This cover closes the underside of a sewer robot's gas-filled hull. Datum: the middle of the sealing face, x across, y along.

- The hull is 135 x 290, open over 115 x 267. Its face holds a 2 mm sealing cord on a loop of 120 x 273.5.
- M3 threads in the hull: x ±17.5 and ±52.5 at y ±141.5; x ±64.5 at y ±46.
- Motors hang 5 mm below the face. Gears hang 3.5 mm below it, out to x ±54 and y ±121.
- Side plates stand at x ±67.5. Each is held by five M4 screws, 4 mm below the face, at y 0, ±72.6 and ±132, and pulls lengthwise with about 310 N.
- Pressure: 0.7 bar from inside, or 0.2 bar net from outside. It must not touch the motors.
- It may reach 10 mm below the face and meets grit and sewage.
- 25 a year.

The side plates' M4 threads need a thick edge, while the motors need room in the middle. So I mill an 8 mm plate of 6061 and sink a pocket of 109 x 262, 5.5 deep. That clears the motors by 0.5 mm and leaves a 2.5 mm floor.

Taken as a plate resting on its long edges, the floor sees 0.75 × 0.07 × (109 / 2.5)² = 100 MPa at 0.7 bar, well under the alloy's yield of about 240. At 0.2 bar from outside it bends in by about 0.37 mm, still short of the motors.

The rim stays flat where the cord seals. Screw heads sit in seats that run out through the edge, with 2.5 mm of metal under them. The M4 threads are 8.6 deep and end short of the pocket, so they can't leak. Both ends have a 5.5 mm chamfer.

CAD program (FreeCAD, mm):

```python
"""Belly cover, drawn upside down: z points away from the hull, so what lies below the face in use has a positive z."""

import FreeCAD as App
import Part
from FreeCAD import Vector

PITCH = {2: 0.4, 2.5: 0.45, 3: 0.5, 4: 0.7, 5: 0.8, 8: 1.25}  # ISO metric coarse
CLEAR = {2: 2.4, 2.5: 2.9, 3: 3.4, 4: 4.5, 5: 5.3, 8: 8.4}  # ISO 273
HULL_L = 290
HULL_W = 135
BELLY_T, BELLY_CHAMFER, BELLY_POCKET = 8, 5.5, 5.5
BAY_R = 9
COVER_POCKET_W = 109
COVER_POCKET_L = 262
COVER_SCREWS = [(35 * (k - 1.5), end * (HULL_L / 2 - 3.5)) for end in (-1, 1) for k in range(4)]
RIM_SCREW_X = HULL_W / 2 - 3
BELLY_RIM_SCREWS = [(side * RIM_SCREW_X, y) for side in (1, -1) for y in (-46, 46)]
COVER_SEAT, COVER_SCALLOP = 2.5, 7
SIDE_PITCH = 36.3
BELLY_SIDE_SCREWS = [-132, -2 * SIDE_PITCH, 0, 2 * SIDE_PITCH, 132]
X, Z = Vector(1, 0, 0), Vector(0, 0, 1)


def on_both_sides(width, ys, z):
    return [App.Placement(Vector(side * width / 2, y, z), App.Rotation(Z, X * side)) for side in (1, -1) for y in ys]


def tapped(places, d, depth):
    """A blind thread; its core hole runs two pitches deeper."""
    core, end = (d - PITCH[d]) / 2, depth + 2 * PITCH[d]
    profile = [(0, 0), (d / 2, 0), (d / 2, -depth), (core, -depth), (core, -end), (0, -end - 0.6 * core), (0, 0)]
    section = Part.Face(Part.makePolygon([Vector(r, 0, z) for r, z in profile]))
    tool = section.revolve(Vector(0, 0, 0), Z, 360)
    return [tool.transformed(place.toMatrix()) for place in places]


def scallops(screws, width, z, height):
    """Screw seats that run out through the edge, from (x, y, way out)."""
    r = width / 2
    a, b = Vector(0, r, 0), Vector(0, -r, 0)
    c, d = Vector(2 * width, -r, 0), Vector(2 * width, r, 0)
    outline = Part.Wire([
        Part.Arc(a, Vector(-r, 0, 0), b).toShape(),
        Part.LineSegment(b, c).toShape(),
        Part.LineSegment(c, d).toShape(),
        Part.LineSegment(d, a).toShape(),
    ])
    seat = Part.Face(outline).extrude(Z * height)
    return [seat.transformed(App.Placement(Vector(x, y, z), App.Rotation(Z, way)).toMatrix()) for x, y, way in screws]


def hull_cover(thickness, edge, rim_screws, side_screws):
    """The plate with its end chamfers, screw seats and side threads, before the pocket; the sealing face lies on z = 0."""
    end = HULL_L / 2
    profile = [
        (-end, 0),
        (end, 0),
        (end, thickness - edge),
        (end - edge, thickness),
        (-end + edge, thickness),
        (-end, thickness - edge),
        (-end, 0),
    ]
    cover = Part.Face(Part.makePolygon([Vector(-HULL_W / 2, y, z) for y, z in profile])).extrude(X * HULL_W)
    seats = [(x, y, 90 if y > 0 else 270) for x, y in COVER_SCREWS] + [(x, y, 0 if x > 0 else 180) for x, y in rim_screws]
    cover = cover.cut(scallops(seats, COVER_SCALLOP, COVER_SEAT, thickness))
    cover = cover.cut([Part.makeCylinder(CLEAR[3] / 2, COVER_SEAT, Vector(x, y, 0)) for x, y in COVER_SCREWS + rim_screws])
    return cover.cut(tapped(on_both_sides(HULL_W, side_screws, thickness / 2), 4, 8.6))


belly = hull_cover(BELLY_T, BELLY_CHAMFER, BELLY_RIM_SCREWS, BELLY_SIDE_SCREWS)

# clears gears and motors
pocket = Part.makeBox(COVER_POCKET_W, COVER_POCKET_L, BELLY_POCKET, Vector(-COVER_POCKET_W / 2, -COVER_POCKET_L / 2, 0))
pocket = pocket.makeFillet(BAY_R, [e for e in pocket.Edges if abs(e.CenterOfMass.z - BELLY_POCKET / 2) < 1e-6])

result = belly.cut(pocket).removeSplitter()
Part.show(result)
```
